We need the wheel centre for a bought hollow rubber tyre, 112 x 55 mm, on a lawn robot whose motors reach inside the wheels. z runs outward from the tyre's middle.

- Tyre beads: bore 47 mm, outer faces at z ±21.5. They are glued.
- A separate ring, 51 mm outside, 45.5 mm bore and 3 mm wide, retains the outer bead and is glued on after the tyre.
- From the inner side come a 25 mm motor and its bracket, up to 20 mm from the axis and as far as z -1.6.
- The hub is a 12 mm hexagon, 6 mm long, ending at z 13; an M4 screw with washer holds the wheel on.
- Loads: 18 N on a bump, 4.3 N sideways at the tread, 0.8 N m of torque.
- Grass, mud, occasional weedkiller.
- Four wheels in the year.

The motor needs the inside of the wheel, so the web has to sit far out and leave a deep open well. Printed in PA12 powder, such a shape needs no supports, and the nylon is tough enough for bumps.

The barrel is 47 mm outside and 43 mm inside, a 2 mm wall that clears the bracket by 1.5 mm. A fixed flange, 51 mm across and 3 mm wide, stops the inner bead. At the outer end the barrel steps down to 45.1 mm, so the tyre slides on first and the ring follows with 0.2 mm of glue gap all round.

The web is 3 mm thick, from z 13 to 16. Behind it a 19 mm boss holds a hexagon socket 12.3 mm across flats and 5.5 mm deep. The hub's 6 mm hexagon therefore seats on the web itself, and the M4 screw clamps web to hub. Six 7 mm holes lighten the web and let mud out.

CAD program (CadQuery, mm):

```python
"""Rim. Barrel, inner bead flange, seat of the bead ring, spoked web and the hub's socket."""

import math

import cadquery as cq

M4_CLEAR = 4.5
PLAY = 0.3  # of the socket over the hub's hexagon, across flats
BEAD_D, BEAD_Z = 47, 21.5
RING_D = 51
RING_BORE = 45.5
RING_W = 3
RIM_WELL, RIM_DISH = 43, 41
WEB_Z, WEB_T, SPOKES = 13, 3, 6
HUB_AF = 12
HUB_HEX_L = 6


edge, seat = BEAD_Z + RING_W, RING_BORE / 2 - 0.2
# on the XZ plane the points are (radius, z) of a round piece
rim = (
    cq.Workplane("XZ")
    .polyline([
        (RIM_WELL / 2 + 0.6, -edge), (RING_D / 2, -edge), (RING_D / 2, -BEAD_Z), (BEAD_D / 2, -BEAD_Z), (BEAD_D / 2, BEAD_Z), (seat, BEAD_Z),
        (seat, edge - 0.4), (seat - 0.4, edge), (RIM_DISH / 2, edge), (RIM_DISH / 2 - 1, WEB_Z + WEB_T + 2), (RIM_DISH / 2 - 3, WEB_Z + WEB_T),
        (0, WEB_Z + WEB_T), (0, WEB_Z), (RIM_WELL / 2 - 2, WEB_Z), (RIM_WELL / 2, WEB_Z - 2), (RIM_WELL / 2, 0.6 - edge),
    ])
    .close()
    .revolve(360, (0, 0, 0), (0, 1, 0))
)
rim = (
    rim.copyWorkplane(cq.Workplane("XY"))
    .polarArray(13.5, 30, 360, SPOKES)
    .circle(3.5)
    .cutBlind(edge)
)
socket = (
    cq.Workplane("XY", origin=(0, 0, WEB_Z))
    .circle(9.5)
    .polygon(6, (HUB_AF + PLAY) / math.cos(math.pi / 6))
    .extrude(0.5 - HUB_HEX_L)
)
rim = rim.union(socket)
rim = rim.copyWorkplane(cq.Workplane("XY")).circle(M4_CLEAR / 2).cutBlind(edge)

result = rim
```
